Please design the link between a ball nut and the plate that it lifts, on the door lift of a wafer-pod opener. 400 are needed a year; clean air, grease nearby.

Take the screw's axis as datum, in mm, seen from the front. The nut's body is 28 across and enters from below; its flange has holes for six M5 screws on a 38 circle, at 0, 45, 135, 180, 225 and 315°. The lifted plate lies to the left: its front face is 15 before the axis, its edge 35 left of it, with M5 threads 47 and 73 left, 10 above and below the middle. The machine's fixed wall is 25 behind the axis.

The nut pushes 290 N steadily and 580 N at peaks, either way. The screw must be free to find its own line before anything is tightened.

The load is 47 mm from the nearer screws, so the part is a block with a tongue rather than a bent sheet: 6061-T6, milled along the screw's axis and anodised.

The tongue is 15 mm thick and 40 high and lies on the plate's front. At the nearer screws a 580 N peak gives 27 N m, about 10 MPa with the holes counted.

The block round the nut is 54 mm wide and 51 deep. It stays 4 mm off the fixed wall and 8 off the plate's edge. The M5 threads keep 5.5 mm of metal at the sides.

The bore is 28.5 mm for a 28 mm nut. That 0.25 mm all round, with the clearance in the flange's holes, lets the nut settle on the screw's line. The tongue's screws are counterbored from the front, where a key reaches them.

The model, in FreeCAD:

```python
"""Nut housing.

x runs to the right, y backward and z up. The screw's axis stands at x = 135, y = -40; z = 0 is the middle of the height.
"""

import math
import FreeCAD as App
import Part
from FreeCAD import Vector


def grid(us, vs):
    return [(u, v) for u in us for v in vs]


def pair(half, middle=0):
    return (middle - half, middle + half)


def around(centres, offsets):
    return [(u + du, v + dv) for u, v in centres for du, dv in offsets]


def ring(diameter, angles):
    return [(diameter / 2 * math.cos(math.radians(a)), diameter / 2 * math.sin(math.radians(a))) for a in angles]


PITCH = {2: 0.4, 3: 0.5, 4: 0.7, 5: 0.8, 6: 1, 8: 1.25, 10: 1.5}
CLEAR = {2: 2.4, 3: 3.4, 4: 4.5, 5: 5.5, 6: 6.6, 8: 9}
COUNTERBORE = {2: 4.5, 3: 6.5, 4: 8, 5: 10, 6: 11, 8: 15}
SINK = {3: 3.5, 4: 4.5, 5: 5.5, 6: 6.5}
LEAD_IN = 0.5
BULKHEAD_T = 15
FACE_Y = -BULKHEAD_T
RAIL_15 = dict(top=28)
LIFT_PLATE_T = 12
LIFT_BACK = FACE_Y - RAIL_15["top"]
LIFT_FRONT = LIFT_BACK - LIFT_PLATE_T
SUPPORT_AXIS = 25
SCREW_X, SCREW_Y = 135, FACE_Y - SUPPORT_AXIS
NUT_D = 28
NUT_HOLES = ring(38, (0, 45, 135, 180, 225, 315))
HOUSING_W, HOUSING_H, HOUSING_TONGUE = 54, 40, 15
HOUSING_SCREWS = grid((62, 88), pair(10))
UP = Vector(0, 0, 1)
BACKWARD = Vector(0, 1, 0)


def round_upright(shape, corners, radius):
    """Fillet the full-height edges that stand at the (x, y) corners."""
    edges = [
        e for e in shape.Edges
        if abs(e.BoundBox.ZLength - HOUSING_H) < 1e-3
        and any(e.CenterOfMass.distanceToPoint(Vector(x, y, 0)) < 1e-3 for x, y in corners)
    ]
    return shape.makeFillet(radius, edges)


def drill(shape, places, way, d, depth):
    """Holes that start at the places and run into the part along way."""
    return shape.cut([Part.makeCylinder(d / 2, depth, p, way) for p in places])


def tap(shape, places, way, m, depth):
    """Blind tapped holes; the core hole runs three pitches deeper."""
    shape = drill(shape, places, way, m, depth)
    return drill(shape, places, way, m - PITCH[m], depth + 3 * PITCH[m])


def lead_in(shape, places, way, d):
    return shape.cut([Part.makeCone(d / 2 + LEAD_IN, d / 2, LEAD_IN, p, way) for p in places])


def ream(shape, places, way, d, depth):
    shape = drill(shape, places, way, d, depth)
    return lead_in(shape, places, way, d)


def counterbore(shape, places, way, m, thickness):
    shape = drill(shape, places, way, CLEAR[m], thickness)
    return drill(shape, places, way, COUNTERBORE[m], SINK[m])


(left, right), front, back, tip = pair(HOUSING_W / 2, SCREW_X), LIFT_FRONT - HOUSING_TONGUE, FACE_Y - 4, HOUSING_SCREWS[0][0] - 12
bottom = -HOUSING_H / 2

outline = [(tip, front), (right, front), (right, back), (left, back), (left, LIFT_FRONT), (tip, LIFT_FRONT)]
profile = Part.makePolygon([Vector(x, y, bottom) for x, y in outline + outline[:1]])
housing = Part.Face(profile).extrude(Vector(0, 0, HOUSING_H))
housing = round_upright(housing, [(right, front), (right, back), (left, back)], 4)
housing = round_upright(housing, [(left, LIFT_FRONT)], 7)

housing = ream(housing, [Vector(SCREW_X, SCREW_Y, bottom)], UP, NUT_D + 0.5, HOUSING_H)
housing = tap(housing, [Vector(x, y, bottom) for x, y in around([(SCREW_X, SCREW_Y)], NUT_HOLES)], UP, 5, 12)
housing = counterbore(housing, [Vector(x, front, z) for x, z in HOUSING_SCREWS], BACKWARD, 5, HOUSING_TONGUE)

result = housing
Part.show(result)
```
